At the tail of a small animal-shaped toy car stands a decorative aerial. It should lean toward the nose and reach 45 to 60 mm above its mounting plane; nothing else limits it there.

It pushes onto an upright cross axle that starts at that plane and is 7.9 mm long, 4.74 mm across and 1.74 mm over each rib, with small crests to 4.86 mm near its middle. The child fits it by hand, and it must not drop off when the car is turned over.

The car is for children of eight and up and has to pass EN 71-1, so think of a child falling on it. The car itself, 4 N, will also land on it from a 0.7 m table, and it should spring back. We need 20,000 a year.

A stiff rod 50 mm tall would hurt or snap, so the mast is soft TPU and bends flat. Above a plain 6.8 mm foot come fifteen ribs of 6.4 mm on a 4.2 mm core, then a collar and a slim tip. The core does the bending. It is up to (6.4 / 4.2)⁴ = 5.4 times more flexible than a plain rod of the ribs' size. Folded through 90° over its 24 mm, it strains by 2.1 / 15.3 = 14% on average and more in the grooves, which TPU can stretch to without breaking.

The ribbed part leans 10° from the top of the foot, and the tip ends 50 mm up. The foot's cross hole is 4.5 mm across, so the axle stretches it by 0.24 mm and is held along its whole length.

It is injection moulded in a split tool, parted in the plane of the lean so the ribs release. One slide cores the foot.

CAD program (build123d, mm):

```python
"""Mast. A soft ribbed hose that leans forward from its foot, with a plain tip. It is solid inside"""

from functools import cache
from build123d import *

PITCH = 8.0
BEAM_H = 7.8
CROSS_D, CROSS_RIB = 4.8, 1.8
WALL = 1.2
SEAM = (PITCH - BEAM_H) / 2
MAST_FOOT = 12.6
MAST_D, MAST_RIB_D, MAST_ROOT, MAST_RIBS, MAST_STEP = 6.8, 6.4, 4.2, 15, 1.6
MAST_CAP, MAST_TIP_D, MAST_TIP_L, MAST_RAKE = 3.4, 3.2, 10.0, 10.0
MAST_GRIP = 0.3  # the soft foot is stretched by its axle
BASE = (Align.CENTER, Align.CENTER, Align.MIN)


@cache
def cross(more=0.0):
    """The section of a cross hole; with more below zero, the hole is tighter."""
    with BuildSketch() as section:
        Rectangle(PITCH, CROSS_RIB + more)
        Rectangle(CROSS_RIB + more, PITCH)
        fillet(section.vertices().sort_by_distance((0, 0, 0))[:4], 0.3)
        Circle((CROSS_D + more) / 2, mode=Mode.INTERSECT)
    return section.sketch


top = MAST_RIBS * MAST_STEP + 0.6
ribs = [p for k in range(MAST_RIBS) for p in ((MAST_ROOT / 2, k * MAST_STEP + 0.6), (MAST_RIB_D / 2, k * MAST_STEP + 1.0),
                                              (MAST_RIB_D / 2, k * MAST_STEP + 1.5), (MAST_ROOT / 2, k * MAST_STEP + 1.9))]
with BuildPart() as hose:
    with BuildSketch(Plane.XZ):
        Polygon((0, -0.5), (MAST_ROOT / 2, -0.5), *ribs, (MAST_ROOT / 2, top), (MAST_D / 2, top + 0.3), (MAST_D / 2, top + MAST_CAP),
                (MAST_TIP_D / 2, top + MAST_CAP), (MAST_TIP_D / 2, top + MAST_CAP + MAST_TIP_L - 0.3),
                (MAST_TIP_D / 2 - 0.3, top + MAST_CAP + MAST_TIP_L), (0, top + MAST_CAP + MAST_TIP_L), align=None)
    revolve(axis=Axis.Z)
with BuildPart() as mast:
    with Locations((0, 0, SEAM)):
        Cylinder(MAST_D / 2, MAST_FOOT - SEAM, align=BASE)
    with Locations(Pos(0, 0, MAST_FOOT) * Rot(0, -MAST_RAKE, 0)):
        add(hose.part)
    extrude(cross(-MAST_GRIP), PITCH, mode=Mode.SUBTRACT)
    Cylinder(0.8, MAST_FOOT - WALL, align=BASE, mode=Mode.SUBTRACT)

result = mast.part
```
